- Lower half of a drone's slide-in battery case; 100,000 a year.
- Datum: front end, centreline, underside; y to the tail.
- Bay: 25.8 mm wide, narrowing to 25.6 at y 7.5, with a stop at the front end. The body ends at y 75; fingers pull the case out there.
- Lid: joins for good at z 13.0. Two bosses in it, with 1.5 bores over the charge board's holes, reach down to the board and hold it there. Its tail wall has a slot 16.2 wide.
- Cell: 22 x 62 x 13.5 mm, 38 g, on 0.3 tape, centred at y 51.3. Two 2.3 mm leads and a thin one run forward from it under the charge board.
- Charge board: 22.6 wide, y 1.2 to 18.5, underside at z 8.8, 0.8 thick, with 1.5 holes at x ±9.3, y 10.3.
- On the board, reached from the front: a power socket 9 wide at x 5.5 and a micro-USB socket at x -5.8, which needs an opening 8.4 wide. Both get pushed at every plugging.
- In a crash the cell must not hit the board.

Plugging forces and the heavy cell both act along the case, so the main feature is a bulkhead just behind the charge board. It backs the board's edge when a plug is pushed in, and holds the cell off in a crash. A gap of 9.2 mm in it passes the leads. The cell has over a millimetre to spare between bulkhead and tail wall, so a long one still lies free.

The tray is ABS with 1.0 walls, 25.4 wide and 84 long, moulded in two plates parted at the seam. That width leaves 0.1 a side at the narrow place, enough to steer the socket onto its plug. The lower front edge is bevelled by 1 mm to find the way in.

Two posts carry the board at z 8.8, and 1.3 pegs on them pass its holes. A small rib supports it near the sockets, where the front wall is notched.

About 9 mm stands out of the body, with seven ribs on the end for the fingers. The pegs stand 1.2 above the board, enter the lid's bosses and so locate the lid; a tab 16 wide on the tail wall keeps its tail from moving sideways.

CAD program (CadQuery, mm):

```python
"""Battery tray, in the drone's own frame: its front end lies at y -34.5 and its underside at z 11.6."""

import math
import cadquery as cq

THIN = 1.0  # covers, small housings and ribs
RIB_DRAFT = 0.6
BOARD = 0.8
SIDES = (1, -1)
PACK_HALF = 12.7
PACK_Y = (-34.5, 49.5)
PACK_LOW = 11.6
PACK_SEAM = 24.6
PACK_LEAD = 1.0
CHARGE_Z = 20.4
CHARGE_Y = (-33.3, -16)
CHARGE_PEG = (9.3, -24.2)
BULKHEAD_GAP = (-2.2, 7)  # x of the way for the cell's leads
PLUG_X = 5.5
PLUG_W = 9
USB_X, USB_W = -5.8, 8.4
TAIL_TAB = (8, 2)  # half width and height of the tray's tab in the lid's tail wall


def tan(degrees):
    return math.tan(math.radians(degrees))


def block(x0, x1, y0, y1, tip, root, draft=RIB_DRAFT):
    """A rib or pocket along z that has this outline at its tip and widens toward its root."""
    wide, deep = x1 - x0, y1 - y0
    grow = 2 * abs(root - tip) * tan(draft)
    return (
        cq.Workplane("XY", origin=((x0 + x1) / 2, (y0 + y1) / 2, tip))
        .rect(wide, deep)
        .workplane(offset=root - tip)
        .rect(wide + grow, deep + grow)
        .loft(ruled=True)
    )


def pack_form(wall):
    """The case from its seam to its underside, set in by wall."""
    depth = PACK_SEAM - PACK_LOW - wall

    def outline(by):
        return (
            cq.Sketch()
            .rect(2 * (PACK_HALF - by), PACK_Y[1] - PACK_Y[0] - 2 * by)
            .vertices()
            .fillet(1.6 - by)
        )

    low = outline(wall + depth * tan(0.55)).moved(cq.Location((0, 0, -depth)))
    form = (
        cq.Workplane("XY", origin=(0, sum(PACK_Y) / 2, PACK_SEAM))
        .placeSketch(outline(wall), low)
        .loft(ruled=True)
    )
    bevel = (
        cq.Workplane(cq.Plane((0, PACK_Y[0] + PACK_LEAD, PACK_LOW), (1, 0, 0), (0, -1, -1)))
        .workplane(offset=-wall)
        .rect(60, 60)
        .extrude(20)
    )
    return form.cut(bevel)


floor, nose = PACK_LOW + THIN, PACK_Y[0]
tray = pack_form(0).cut(pack_form(THIN))

# Openings in the front wall for the power socket and the micro-USB B socket.
for x, wide in ((PLUG_X, PLUG_W + 0.2), (USB_X, USB_W)):
    tray = tray.cut(block(x - wide / 2, x + wide / 2, nose - 1, nose + 1.6, CHARGE_Z + BOARD - 0.1, PACK_SEAM + 1, 3))

pegs = [(s * CHARGE_PEG[0], CHARGE_PEG[1]) for s in SIDES]
post = CHARGE_Z - (floor - 0.3)
tray = tray.union(
    cq.Workplane("XY", origin=(0, 0, floor - 0.3))
    .pushPoints(pegs)
    .circle(2.4 / 2 + post * tan(RIB_DRAFT))
    .extrude(post, taper=RIB_DRAFT)
)
tray = tray.union(
    cq.Workplane("XY", origin=(0, 0, CHARGE_Z - 0.3))
    .pushPoints(pegs)
    .circle(1.3 / 2)
    .extrude(BOARD + 1.2 + 0.3)
)
tray = tray.union(block(-THIN / 2, THIN / 2, nose + 0.6, nose + 2.2, CHARGE_Z, floor - 0.3))

for x0, x1 in ((-PACK_HALF, BULKHEAD_GAP[0]), (BULKHEAD_GAP[1], PACK_HALF)):  # bulkhead: it takes the push on both sockets from the board's edge, and the cell's in a crash
    bulkhead = block(x0, x1, CHARGE_Y[1] + 0.05, CHARGE_Y[1] + 0.05 + THIN, PACK_SEAM, floor - 0.3, 0.55)
    tray = tray.union(bulkhead.intersect(pack_form(THIN / 2)))

half, high = TAIL_TAB
tray = tray.union(block(-half, half, PACK_Y[1] - THIN + 0.03, PACK_Y[1] - 0.03, PACK_SEAM + high, PACK_SEAM - 0.1))  # locates the lid's tail

for x in range(-9, 10, 3):  # grip ribs
    tray = tray.union(block(x - 0.5, x + 0.5, PACK_Y[1] - 0.6, PACK_Y[1] + 0.5, PACK_LOW + 2, PACK_SEAM))

result = tray
```
